- Steers a cart's drive wheel by walking round a fixed gear ring.
- Ring: 108 teeth, module 3, 20° pressure angle, teeth 34 high. Axis distance 189.
- Servo gearbox shaft: 22 mm, 31.5 long above a 35 mm shoulder, with a key 6 × 6 × 28 and an M6 thread in its end. The shoulder lies 2 below the ring's teeth.
- A 30 mm washer under an end screw must clamp the part against the shoulder.
- Torque: 102 Nm rated, 203 Nm at peak, both ways.
- Slow, with many small corrections on the same few teeth. Greased, open to some dust.
- 20 a year.

At 189 mm from a 108-tooth ring, module 3 leaves 18 teeth: 54 mm pitch diameter, 60 over the tips, and a 6:1 ratio.

I make it 32 wide, 0.5 more than the shaft's seat, so the washer clamps the gear and not the shaft's end. It meshes over 30 mm of the ring's height. The tooth force is 102 / 0.027 = 3.8 kN, which bends the teeth with 3,780 / (30 × 3 × 0.31) = 135 N/mm², and twice that at peak.

Small corrections wear the same flanks again and again, so I choose C45 and harden the teeth. The blank is turned, hobbed and broached for the key; after hardening, the bore is ground so that it runs true.

Teeth are thinned by 0.2 mm for backlash, since the axis distance comes from machined plates and is not adjustable. Tip edges have a 1 mm chamfer to help the gear into mesh from the side. No hub is needed, as shoulder and washer hold it.

The part in CadQuery (millimetres):

```python
"""Pinion."""

import math
import cadquery as cq

PINION_KEY = (6, 6, 3.5, 2.8)
MODULE = 3
PINION_TEETH = 18
BACKLASH = 0.2
PINION_W = 32
PINION_BORE = 22


def polar(radius, angle):
    return radius * math.cos(math.radians(angle)), radius * math.sin(math.radians(angle))


PINION_TIP = MODULE * (PINION_TEETH + 2)


def bore_side(d, length):
    return [(d / 2 + 0.5, length), (d / 2, length - 0.5), (d / 2, 0.5), (d / 2 + 0.5, 0)]


PINION_SECTION = [(PINION_TIP / 2 - 1, 0), (PINION_TIP / 2, 1), (PINION_TIP / 2, PINION_W - 1), (PINION_TIP / 2 - 1, PINION_W), *bore_side(PINION_BORE, PINION_W)]


def turned(points):
    return cq.Workplane("XZ").polyline(points).close().revolve(360, (0, 0, 0), (0, 1, 0))


def keyway(d, key, length):
    return cq.Workplane("XY").box(d / 2 + key[3], key[0], length, centered=(False, True, False))


def tooth_gaps(teeth, length, phase=0):
    """Gaps between involute teeth of 20 degrees, the first tooth at phase."""
    pitch = MODULE * teeth / 2
    base, root, tip = pitch * math.cos(math.radians(20)), pitch - 1.25 * MODULE, pitch + MODULE + 0.5
    foot = max(base, pitch - 0.8 * MODULE)
    middle = (foot + tip) / 2

    def half_gap(r):
        roll = math.acos(min(base / r, 1))
        return math.degrees((math.pi * MODULE + 2 * BACKLASH) / (4 * pitch) - math.tan(math.radians(20)) + math.radians(20) + math.tan(roll) - roll)

    gap = (
        cq.Workplane("XY")
        .moveTo(*polar(root, -0.2 * half_gap(foot)))
        .threePointArc(polar(root + 0.2 * MODULE, -0.8 * half_gap(foot)), polar(foot, -half_gap(foot)))
        .threePointArc(polar(middle, -half_gap(middle)), polar(tip, -half_gap(tip)))
        .lineTo(*polar(tip, half_gap(tip)))
        .threePointArc(polar(middle, half_gap(middle)), polar(foot, half_gap(foot)))
        .threePointArc(polar(root + 0.2 * MODULE, 0.8 * half_gap(foot)), polar(root, 0.2 * half_gap(foot)))
        .close()
        .extrude(length)
        .val()
    )
    return (
        cq.Workplane("XY")
        .polarArray(0, phase + 180 / teeth, 360, teeth)
        .eachpoint(lambda loc: gap.moved(loc))
    )


pinion = (
    turned(PINION_SECTION)
    .cut(tooth_gaps(PINION_TEETH, PINION_W))
    .cut(keyway(PINION_BORE, PINION_KEY, PINION_W))
)

result = pinion
```
